Above the door of a dusty robot cell is an opening 890 mm wide and 615 mm high that needs closing, yet the cell must breathe in there: an extractor draws air out through a pipe of 76 mm bore. From the opening's lower left corner, the posts on both sides have M6 nuts at heights 100 and 515, 25 mm behind the outer face. Two M6 studs come down from the roof at 120 and 770 across, also 25 mm behind the face; their position along the wall can be a few millimetres out. Below, the door swings free. A stick-on filter mat of 430 x 290 mm covers the inlet from inside. 30 a year.

Air should enter much more slowly than it leaves, so that the mat isn't overloaded. Twenty upright slots of 8 x 250 mm give about 39,700 mm², nearly nine times the pipe's 4,540. At 20 mm pitch they fill 388 x 250 mm, which leaves the mat about 20 mm of sheet to stick to all round.

The part is a tray of 2 mm DC01, laser cut and bent, with 50 mm flanges on four sides. They stiffen the sheet and put the screws inside, so the outer face shows none. Each side flange has two 7 mm holes for the posts.

The top flange has slots 16 mm long and 7 mm wide in place of round holes. They take up the error that adds up along the wall. The lower flange has no holes, because nothing fastens over the door.

CAD program (CadQuery, mm):

```python
"""Door header. Its slots let in the air that the extractor draws"""

import cadquery as cq

PANEL_HOLE, PANEL_SLOT = 7, 16  # ISO 273 coarse, for M6
FLANGE = 50
SKIN = 2
SILL = 615
DOOR_BAY = 890
PANEL_HOLES = (100, SILL - 100)
END_HOLE = 120
INLET = (20, 20)
INLET_SLOT = (8, 250)


def tray(width, height, depth, t):
    """An upright sheet on y = 0 with four flanges toward +y."""
    relief = 2 * t + 1
    w, h = width - 2 * relief, height - 2 * relief
    side_space = (
        cq.Workplane("XY")
        .box(width - 2 * t, depth, h, centered=False)
        .edges("|Z and <Y")
        .fillet(t)
        .translate((t, t, 0))
    )
    sides = (
        cq.Workplane("XY")
        .box(width, depth, h, centered=False)
        .edges("|Z and <Y")
        .fillet(2 * t)
        .cut(side_space)
        .translate((0, 0, relief))
    )
    end_space = (
        cq.Workplane("XY")
        .box(w, depth, height - 2 * t, centered=False)
        .edges("|X and <Y")
        .fillet(t)
        .translate((0, t, t))
    )
    ends = (
        cq.Workplane("XY")
        .box(w, depth, height, centered=False)
        .edges("|X and <Y")
        .fillet(2 * t)
        .cut(end_space)
        .translate((relief, 0, 0))
    )
    return sides.union(ends)


side_holes = (
    cq.Workplane("YZ")
    .pushPoints([(FLANGE / 2, z) for z in PANEL_HOLES])
    .circle(PANEL_HOLE / 2)
    .extrude(DOOR_BAY)
)

# slots take up the run of the wall under the roof's studs
crown_slots = (
    cq.Workplane("XY", origin=(0, 0, SILL))
    .pushPoints([(x, FLANGE / 2) for x in (END_HOLE, DOOR_BAY - END_HOLE)])
    .slot2D(PANEL_SLOT, PANEL_HOLE)
    .extrude(-SKIN)
)

inlet = (
    cq.Workplane("XZ", origin=(DOOR_BAY / 2, 0, SILL / 2))
    .rarray(INLET[1], 1, INLET[0], 1)
    .slot2D(INLET_SLOT[1], INLET_SLOT[0], 90)
    .extrude(-SKIN)
)

header = (
    tray(DOOR_BAY, SILL, FLANGE, SKIN)
    .cut(side_holes)
    .cut(crown_slots)
    .cut(inlet)
)

result = header
```
